Design the hinge pin for the end of a camera-lifting link on a sewer vehicle.

- The link ends in a fork 44 mm across. Its two rails are 11 mm thick each and bored 10 mm.
- Between them stands a tongue 21.6 mm wide, with two polymer bushes of 10 mm bore.
- The link swings through 77 degrees and must stay free: the pin's retention may not squeeze the fork.
- Load: up to 800 N across the pin, shared by both rails.
- The joint works under water, in sewage and grit, and is taken apart for service from the outside with a hand tool.
- Each vehicle has two such joints, and 40 vehicles are built a year.

The bores fix the diameter, so what remains is the way the pin is held. I turn it from 316 stainless, which needs no coating in sewage, to 9.96 mm. That slides through the rails and turns in the bushes.

Both ends are tapped M6 for a flanged screw with a nylon locking patch, since the swinging rails can rub on the heads and work them loose. The pin is 44.2 mm long, 0.2 more than the fork. The screw heads therefore tighten against the pin and leave the rails free. The pin is free to turn, so it takes two hexagon keys, one in each screw. Whichever screw gives first comes out, and the pin then pushes through with the other still in it.

The threads reach just past the planes where the rails meet the tongue, so the shear section is a ring of about 50 mm². With 400 N on each plane the stress is 400/50 = 8 MPa. Chamfers of 0.5 mm lead the pin into the bushes.

The model, in CadQuery:

```python
"""Front link pin."""

import cadquery as cq

PIN_D = 10
PIN_PLAY = 0.04
FRONT_LINK_W = 44
PITCH = 1  # ISO 261 coarse

d = PIN_D - PIN_PLAY
length = FRONT_LINK_W + 0.2
screw, reach = 6, 10

# A blind thread for a screw that goes in by reach.
thread, core = reach + 1.6 * PITCH, screw - PITCH
drilled = thread + 1.8 * PITCH
top = length / 2
tapped = (
    cq.Workplane("XZ")
    .polyline([
        (0, top),
        (screw / 2, top),
        (screw / 2, top - thread),
        (core / 2, top - thread),
        (core / 2, top - drilled),
        (0, top - drilled - 0.3 * core),
    ])
    .close()
    .revolve(360, (0, 0), (0, 1))
)

# A pin or rod along z, tapped at both ends.
result = (
    cq.Workplane("XY")
    .circle(d / 2)
    .extrude(length / 2, both=True)
    .faces("<Z or >Z")
    .edges()
    .chamfer(0.5)
    .cut(tapped)
    .cut(tapped.mirror("XY"))
)
```
